Two a year: the hinged lid of an outdoor-grade battery case that is also the control panel. Datum is the seam and the case's centre. The case is 180 × 118 mm with 14 mm corners, and a tongue of 175 × 113 mm rises 4 mm above the seam. Two pairs of hinge ears, 15 mm apart inside, stand at 62 mm either side, their 3 mm pins 5 mm in front of the wall and 5 mm below the seam. On the right end, 30 mm behind centre, is a lug 12 mm wide and 4 mm proud, its underside 12 mm down. The battery stands 23 mm above the seam.

Fit four 16 mm push-buttons reaching 33 mm below the panel's face, a 16 mm stop button, an 8 mm lamp, a rocker switch (19.4 × 13) in a sealing boot, whose lip is squeezed to 0.5 mm under the switch's rim, and a display (45.5 × 26.5). Under the panel goes the control lead's socket, 30 × 12 × 14 mm, on two 4.2 mm tapping screws 44 mm apart. The lid opens 100° and rests there. Spray and wet gloves.

Hinges, a catch and eight openings in two pieces a year point to printing in PA12, which needs no mould and can flex.

The buttons set the height. They hang 33 mm down above a battery that stands 23 mm up; at 71 mm tall the lid leaves 15 mm between them for wires. Walls are 3 mm and the panel 2 mm, which suits the snap-in parts. The rim is 1 mm larger than the case all round and closes over the tongue, so spray runs off outside.

Buttons, lamp, switch and display lie in the top. The stop button has the left end to itself, where a hand finds it without looking.

On the right a 2.5 mm strap snaps over the lug. It bends 2.2 mm over 40 mm, a strain of about 0.5%, and ends in a flared tab for a gloved finger. The hinge knuckles are 14 mm wide, and a corner on each meets the case at 100° and stops the lid.

CAD program (CadQuery, mm):

```python
"""Case lid. Its rim lies on z = 0. The corner of each knuckle stops it when open."""

import math

import cadquery as cq

PILOT_42 = 3.3
SHELL, PANEL = 3, 2  # walls; the lid's top
CASE_W = 180
CASE_D = 118
CASE_R = 14
CASE_SEAM = 1345
CASE_TOP = 1416
LID_OVER = 1
LID_H = CASE_TOP - CASE_SEAM
CATCH_Y, CATCH_W, CATCH_T, CATCH_OFF, CATCH_ROOT, CATCH_END = 30, 24, 2.5, 0.8, 28, -24  # a strap on the lid's right end snaps over a lug
CATCH_LUG = (12, 4, 8)
CATCH_LUG_Z = -12
CATCH_PLAY = 0.3
SEAL_GAP = 0.5
HINGE_X, HINGE_OUT, HINGE_DOWN, KNUCKLE_W, HINGE_PIN_L, LID_OPEN = 62, 5, 5, 14, 24, 100
BUTTONS = [(x, 34) for x in (-20, 8, 36, 64)]  # forward, reverse, up, down
STOP_AT, MAIN_AT, LAMP_AT, METER_AT = (34, 55), (6, -28), (-26, -28), (52, -12)
PLUG_AT = (-10, 6)
PLUG_SCREWS = (-22, 22)
ROCKER_CUT, METER_CUT = (19.4, 13), (45.5, 26.5)
SIDES = (-1, 1)

FLOOR_BOSS = 12
CATCH_X = CASE_W / 2 + LID_OVER + CATCH_OFF

w, d, front = CASE_W + 2 * LID_OVER, CASE_D + 2 * LID_OVER, -CASE_D / 2
turn = math.radians(-LID_OPEN)
nose_x = HINGE_OUT * math.cos(turn) + 5.5 * math.sin(turn)
nose_y = HINGE_OUT * math.sin(turn) - 5.5 * math.cos(turn)

lid = (
    cq.Workplane("XY")
    .rect(w, d)
    .extrude(LID_H)
    .edges("|Z")
    .fillet(CASE_R + LID_OVER)
    .faces(">Z")
    .edges()
    .fillet(4)
)
lid = lid.union(
    cq.Workplane("XY", origin=(0, front - LID_OVER, 14))
    .pushPoints([(x * HINGE_X, 0) for x in SIDES])
    .box(HINGE_PIN_L, 3, 3)
)
lid = lid.union(cq.Workplane("XY", origin=(0, front - LID_OVER, 14)).box(2 * HINGE_X, 1.6, 3))

# the strap, with a flared tab for a finger
strap = (
    cq.Workplane("XZ", origin=(CATCH_X, CATCH_Y, 0))
    .polyline([(-CATCH_OFF, CATCH_ROOT), (0, CATCH_ROOT), (0, CATCH_END + 7), (4, CATCH_END), (4 + CATCH_T, CATCH_END + 1), (CATCH_T, CATCH_END + 8),
               (CATCH_T, CATCH_ROOT + 6), (-CATCH_OFF, CATCH_ROOT + 10)])
    .close()
    .extrude(CATCH_W / 2, both=True)
)
window = cq.Workplane("XY", origin=(CATCH_X, CATCH_Y, CATCH_LUG_Z - CATCH_PLAY)).box(
    CATCH_T, CATCH_LUG[0] + 2, CATCH_LUG[2], centered=(False, True, False)
)
lid = lid.union(strap.cut(window))

for x in SIDES:
    hinge = cq.Workplane("YZ", origin=(x * HINGE_X, front - HINGE_OUT, -HINGE_DOWN))
    arm = (
        hinge.polyline([(nose_x, nose_y), (0, -4.2), (4.2, 0), (4.2, 16), (nose_x + 1.5, 5)])
        .close()
        .extrude(KNUCKLE_W / 2, both=True)
    )
    barrel = (
        cq.Workplane("YZ", origin=(x * HINGE_X, front - HINGE_OUT, -HINGE_DOWN))
        .circle(4.2)
        .extrude(KNUCKLE_W / 2, both=True)
    )
    bore = (
        cq.Workplane("YZ", origin=(x * HINGE_X, front - HINGE_OUT, -HINGE_DOWN))
        .circle(3.3 / 2)
        .extrude(KNUCKLE_W / 2, both=True)
    )
    lid = lid.union(barrel.union(arm).cut(bore))

lid = lid.cut(
    cq.Workplane("XY")
    .rect(w - 2 * SHELL, d - 2 * SHELL)
    .extrude(LID_H - PANEL)
    .edges("|Z")
    .fillet(CASE_R + LID_OVER - SHELL)
)
lid = lid.cut(
    cq.Workplane("XY", origin=(0, 0, LID_H))
    .pushPoints(BUTTONS)
    .circle(16.4 / 2)
    .pushPoints([LAMP_AT])
    .circle(8.4 / 2)
    .pushPoints([MAIN_AT])
    .rect(*ROCKER_CUT)
    .pushPoints([METER_AT])
    .rect(*METER_CUT)
    .extrude(-PANEL)
)
lid = lid.cut(
    cq.Workplane("XY", origin=(*MAIN_AT, LID_H - PANEL))
    .rect(ROCKER_CUT[0] + 4, ROCKER_CUT[1])
    .extrude(SEAL_GAP)
)  # the switch's wedges take lid and boot together
lid = lid.union(
    cq.Workplane("XY", origin=(*PLUG_AT, LID_H - PANEL))
    .pushPoints([(x, 0) for x in PLUG_SCREWS])
    .circle(5)
    .circle(PILOT_42 / 2)
    .extrude(-FLOOR_BOSS)
)
lid = lid.cut(cq.Workplane("YZ", origin=(-w / 2, *STOP_AT)).circle(16.4 / 2).extrude(SHELL + 1))

result = lid
```
